Pilots read a small drone's status from a light under its back. This window closes the slot above that light.
- Slot: 23.4 x 4.4 mm with 1.4 mm corners, long side fore and aft, centred 20.7 mm behind the datum on the centre line.
- Roof: 1.1 mm thick. Its creases lie at y ±14, z 48.8 at x 0; ±13, 47.4 at x 20; ±12, 45.4 at x 36. Between them it arches up by 1 mm.
- Light: an LED on a board at z 33.3, shining up; it should show blue.
- It goes in from inside the shell and must not be pushed out or stand proud.
- Dry indoor and garden use, with knocks when the craft lands on its back.
- Quantity: 300,000 a year.

The window must pass light and take knocks, so I mould it in blue-tinted polycarbonate; the tint colours the light without a separate filter.

It is a plug with a flange. The plug fills the slot with 0.05 mm of play all round and ends 0.15 mm below the roof's outer face, so the shell takes the scrapes when the craft lies on its back. The flange reaches 1.2 mm past the slot on every side, which makes it 25.8 by 6.8 mm. It gives the glue a seat and can't pass outwards through the slot.

Both faces follow the arch of the roof. A flat flange would touch only at its edges and leave a gap in the middle. The flange is 1.15 mm thick, close to the shell's own wall.

The model, in CadQuery:

```python
"""Strip window."""

import cadquery as cq

WALL = 1.1
SEAM = 0.1
ROOF = [(-70, 16.4, 47.9), (-55, 16, 49.3), (-40, 15.5, 49.8), (-20, 14.8, 49.6), (0, 14, 48.8), (20, 13, 47.4), (36, 12, 45.4), (50, 11, 43), (66, 10, 38.6)]  # x, and y, z of the crease
ROOF_CROWN, ROOF_FALL = 1.0, 0.28
HOOD_TOP = 52
STRIP_X, STRIP_L, STRIP_W = 20.7, 23.4, 4.4
WINDOW_FLANGE = 1.2


def roof(by=0):
    """All that lies under the creased, arched back."""
    sections = []
    for x, y, z in ROOF:
        rim = z - by - (50 - y) * ROOF_FALL
        section = (
            cq.Workplane("YZ", origin=(x, 0, 0))
            .moveTo(-y, z - by)
            .threePointArc((0, z - by + ROOF_CROWN), (y, z - by))
            .lineTo(50, rim)
            .lineTo(50, -20)
            .lineTo(-50, -20)
            .lineTo(-50, rim)
            .close()
        )
        sections.append(section.val())
    return cq.Workplane(obj=cq.Solid.makeLoft(sections))


def strip(grow=0, z=40):
    return (
        cq.Workplane("XY", origin=(STRIP_X, 0, z))
        .box(STRIP_L + 2 * grow, STRIP_W + 2 * grow, HOOD_TOP - z, centered=(True, True, False))
        .edges("|Z")
        .fillet(1.4 + grow)
    )


flange = strip(WINDOW_FLANGE).intersect(roof(WALL))
pane = strip(-SEAM / 2).intersect(roof(0.15))
window = flange.union(pane).cut(roof(2 * WALL + 0.05))

result = window
```
